A quadcopter carries each motor on an arm whose root is clamped between two hub plates. Rental customers break these arms, so they are changed in the field. Measure x along the arm from the hub's centre and y across it.

- The hub plates are 14 mm wide at the bolt and end at x = 60.5.
- Screws that may come out: M4 at (51.5, 0), M3 at (34.65, -9.19).
- Items that stay in place during a change: an M3 screw at (21.57, 0), which may be slackened, and a 3 mm pin at (20.51, 9.19).
- At neighbouring corners this pattern is mirrored in y. One part must fit all four.
- Each arm has the quarter of the hub between the lines at ±45 degrees.
- Motor axis at x = 201: four M3 screws, 16 to 19 mm between opposite holes, and an 8 mm opening for the shaft.
- Thrust is 38 N upward; the motor may lift 4 mm at most.
- 8,000 a year.

Stiffness sets the section. A 14 x 6 mm shank of woven T700 plate (60 GPa) lifts 38 x 149.5³ / (3 x 60,000 x 252) = 2.8 mm, taken from the bolt. At 5 mm thick it would be 4.8 mm, over the limit. Stress at the bolt hole is 38 x 149.5 / (9.8 x 6²/6) = 97 MPa, against 700 MPa.

The arm is drilled and routed from flat sheet, with fibres along its length. Both faces are plain, so turning it over gives the mirrored pattern.

The two removable screws get round holes. The pin and the remaining screw get 3.3 mm slots, open toward the hub, so the arm slides off along its length and stops in the right place when pushed back. The root widens to within 0.15 mm of both borders of its quarter, which gives the plates a wide area to clamp.

Four radial slots, 3.2 mm wide with 1.5 mm of travel, cover the motor patterns and leave 2.4 mm to the shaft opening. The tip has a 2 mm hole.

CAD program (CadQuery, mm):

```python
"""Arm. Lies along x from the hub's centre. Two screws hold the root; its open slots let it slide out past pin and stack screw."""

import math
import cadquery as cq

WHEELBASE = 402
ARM_T = 6
CORNER_R = 0.8
NOTCH_R = 1.5
PLAY = 0.3  # between a routed edge and what it fits
M3_CLEAR = 3.2
M4_CLEAR = 4.2
ARM_ANGLE = 45
ARM_W = 14
BOLT_R = 51.5
LOBE_ROOT_R = 47.5
HUB_X = 37
HUB_Y = 27
HUB_FLAT = 2
SHOULDER_Y = 17
STACK_PITCH = 30.5  # standard controller stack, M3
PIN_X, PIN_Y = 8, 21
PIN_D = 3  # ISO 8745 grooved pin, and its drilled seat in the bottom plate
ROOT_SLOT_W = PIN_D + PLAY
ROOT_R = 10
ROOT_FINGER_R = 13
MOTOR_R = WHEELBASE / 2
PAD_EDGE = [(-11.5, ARM_W / 2), (-8, 10.2), (-5.5, 10.2), (-3.7, 12), (3.2, 12), (5, 10.2), (7, 10.2), (9, 9.4), (11.5, 10.2), (17.3, 7.5), (18.5, 5.2), (21.5, 3.7)]
MOTOR_SLOT_ANGLE = 45
MOTOR_CIRCLES = (16, 19)  # standard M3 motor patterns, between opposite holes
SHAFT_RELIEF_D = 8  # standard 3115 motor: the opening under its shaft's turning end and clip
TIP_HOLE_AT, TIP_HOLE_D = 19, 2
CENTRE_X, CENTRE_Y = 31, 18
SIN, COS = math.sin(math.radians(ARM_ANGLE)), math.cos(math.radians(ARM_ANGLE))


def on_arm(x, y):
    """A point of the frame, along and across the rear right arm."""
    return x * COS + y * SIN, y * COS - x * SIN


def four(x, y):
    return [(x, y), (-x, y), (-x, -y), (x, -y)]


def other_side(points):
    return [(x, -y) for x, y in points]


STACK = four(STACK_PITCH / 2, STACK_PITCH / 2)
LOBE_HEEL = (HUB_X, HUB_X - ARM_W / 2 / SIN)


def rounded(points, outer_r, inner_r):
    """A polygon whose outward corners have one radius and whose inward corners have another."""
    corners = list(zip(points[-1:] + points[:-1], points, points[1:] + points[:1]))
    if sum(a[0] * b[1] - b[0] * a[1] for a, b, _ in corners) < 0:
        return rounded(points[::-1], outer_r, inner_r)
    face = cq.Face.makeFromWires(cq.Wire.makePolygon([cq.Vector(x, y, 0) for x, y in points], close=True))
    for radius, way in ((outer_r, 1), (inner_r, -1)):
        at = [b for a, b, c in corners if way * ((b[0] - a[0]) * (c[1] - b[1]) - (b[1] - a[1]) * (c[0] - b[0])) > 1e-6]
        if radius and at:
            face = face.fillet2D(radius, [v for v in face.Vertices() if any(math.dist(v.toTuple()[:2], p) < 1e-4 for p in at)])
    return face.outerWire()


def outline(points):
    return rounded(points, CORNER_R, NOTCH_R)


pin, stack = on_arm(PIN_X, PIN_Y), on_arm(*STACK[0])
shoulder = on_arm(HUB_X, SHOULDER_Y)
gap = PLAY / 2 / SIN
pad = [(MOTOR_R + x, y) for x, y in PAD_EDGE]


def open_slot(at, upper_mouth):
    half = ROOT_SLOT_W / 2
    return [(upper_mouth, at[1] + half), (at[0] + half, at[1] + half), (at[0] + half, at[1] - half), (ROOT_R, at[1] - half)]


root = [on_arm(HUB_FLAT, HUB_Y), on_arm(PLAY / 2, HUB_Y), (ROOT_FINGER_R, ROOT_FINGER_R - gap),
        *open_slot(pin, ROOT_FINGER_R), *open_slot(stack, ROOT_R),
        (ROOT_R, gap - ROOT_R), (gap - shoulder[1], shoulder[1]), shoulder, on_arm(*LOBE_HEEL)]
arm = (
    cq.Workplane("XY")
    .add(outline(root + other_side(pad) + pad[::-1] + [(LOBE_ROOT_R, ARM_W / 2)]))
    .toPending()
    .extrude(ARM_T)
)
arm = (
    arm.faces(">Z").workplane(origin=(MOTOR_R, 0, 0))
    .circle(SHAFT_RELIEF_D / 2)
    .polarArray(sum(MOTOR_CIRCLES) / 4, MOTOR_SLOT_ANGLE, 360, 4)
    .slot2D((MOTOR_CIRCLES[1] - MOTOR_CIRCLES[0]) / 2 + M3_CLEAR, M3_CLEAR)
    .cutThruAll()
)
for at, diameter in (
    ((BOLT_R, 0), M4_CLEAR),
    (on_arm(CENTRE_X, CENTRE_Y), M3_CLEAR),
    ((MOTOR_R + TIP_HOLE_AT, 0), TIP_HOLE_D),
):
    arm = arm.faces(">Z").workplane(origin=(0, 0, 0)).pushPoints([at]).hole(diameter)

result = arm
```
